Liquid spilt into a spin coater's drip tray must not run down beside the shaft into the motor. The tray has an upright neck, 30 outside; its top is the datum, with the tray's floor 4.7 below. This part turns with the 10 mm shaft at up to 8,000 rpm and covers the neck. The shaft has a groove 1.5 wide and 0.2 deep, centred at 4.5. The motor's fixed boss, 24 across, reaches 1.0. Above, a bowl's floor lies at 5.5 with a flared central opening, 30.6 at its narrowest, and the chuck's hub ends at 7.5. It must pull off by hand, without tools, when the tray is taken out. It meets acetone and resist. 200 a year.

PTFE stands all the liquids and resist hardly sticks to it. At 200 a year it is turned from bar.

The disc is 39 across, with its underside 1 above the motor's boss. A skirt, 35 inside, hangs 3 down and laps the neck by 1, with 2.5 of free gap round it. Liquid from above has to leave at the rim, outside the neck.

The top falls as a cone from a 16 hub to 2 above the underside at the rim, so drops run outward even at rest. The hub ends 0.5 under the chuck, and the rim passes 1.5 below the bowl.

The bore is 10.1, with an inner groove 12 across and 2 wide for an O-ring 9.5 × 1.5. The ring clicks into the shaft's shallow groove. Its grip holds and seals the slinger, and a hand overcomes it.

The part in OpenSCAD (millimetres):

```openscad
// Slinger. z = 0 is the disc's underside, 2 above the top of the tray's neck.

$fn = 96;

BREAK = 0.5;  // chamfer on the bore's lower edge
SLINGER_D = 39;
SLINGER_T = 2;
SLINGER_H = 5;
SLINGER_HUB_D = 16;
SLINGER_BORE = 10.1;
SLINGER_SKIRT_BORE = 35;  // hangs round the tray's neck
SLINGER_SKIRT_H = 3;
SLINGER_GROOVE_D = 12;
O_GROOVE_W = 2;

bore = SLINGER_BORE / 2;
skirt = SLINGER_SKIRT_BORE / 2;
rim = SLINGER_D / 2;

module slinger() {
    difference() {
        rotate_extrude()
            polygon([
                [bore, BREAK],
                [bore + BREAK, 0],
                [skirt, 0],
                [skirt, -SLINGER_SKIRT_H],
                [rim, -SLINGER_SKIRT_H],
                [rim, SLINGER_T],
                [SLINGER_HUB_D / 2, SLINGER_H],
                [bore, SLINGER_H]
            ]);
        translate([0, 0, SLINGER_H / 2])
            cylinder(d = SLINGER_GROOVE_D, h = O_GROOVE_W, center = true);
    }
}

slinger();
```
